Each end shell of our vehicle is a flap that swings out and down on two bought hinges. Design the seat that carries one hinge on the flat top of the steel bumper rail. We need 96 a year.

Measure from the hinge pin, with "behind" meaning into the vehicle. The pin's axis is 26 above the rail. The rail's front face stands right below the pin, and its top edge is bent to an outer radius of 8, so the top is flat only from 8 behind the pin. The hinge's fixed leaf is 70 long, with its underside 20 above the rail, and it ends 28 behind the pin. Three M4 screws, 24 apart, go down through it 18 behind the pin.

With the flap level, a lug 24 wide on the moving leaf hangs to 12 below the pin's axis, its inner face 2 behind the axis. It must meet a firm stop there. The level flap pulls with 10.7 N m, shared by both hinges.

The seat must fill 20 mm between rail and leaf and also stop the lug. A bent bracket would take the lug's push on a thin front leg. A solid piece of 20 mm S235 plate does both jobs, with the plate's own thickness as the height, so nothing is machined to size.

It is laser cut to 70 × 36 mm, the length of the leaf. The front face stands 2 mm behind the pin and is the stop. The lug touches it between 6 and 12 mm below the pin, so half of 10.7 N m presses with about 5.35 / 0.009 = 590 N on some 140 mm², or 4 MPa.

Three M4 threads stand 24 mm apart in line with the leaf's holes. The block ends 10 mm behind the leaf. Its front 6 mm overhang the rail's bend, so it is welded to the rail along its back and the flat part of its sides. It is powder coated with the chassis.

The model, in OpenSCAD:

```openscad
// Hinge block. Its origin lies under the hinge's pin.

$fn = 96;

SKIN = 2;
SLAB = 20;
HINGE_L = 70;
HINGE_PITCH = 24;
HINGE_REACH = 18;
HINGE_BLOCK_DEPTH = 36;

// A rectangle, by its edges.
module panel(u0, u1, v0, v1) {
    translate([u0, v0])
        square([u1 - u0, v1 - v0]);
}

// Round holes.
module holes(d, points) {
    for (p = points)
        translate(p)
            circle(d = d);
}

linear_extrude(height = SLAB)
    difference() {
        panel(-HINGE_L / 2, HINGE_L / 2, SKIN, SKIN + HINGE_BLOCK_DEPTH);
        holes(4, [for (k = [-1, 0, 1]) [k * HINGE_PITCH, HINGE_REACH]]);
    }
```
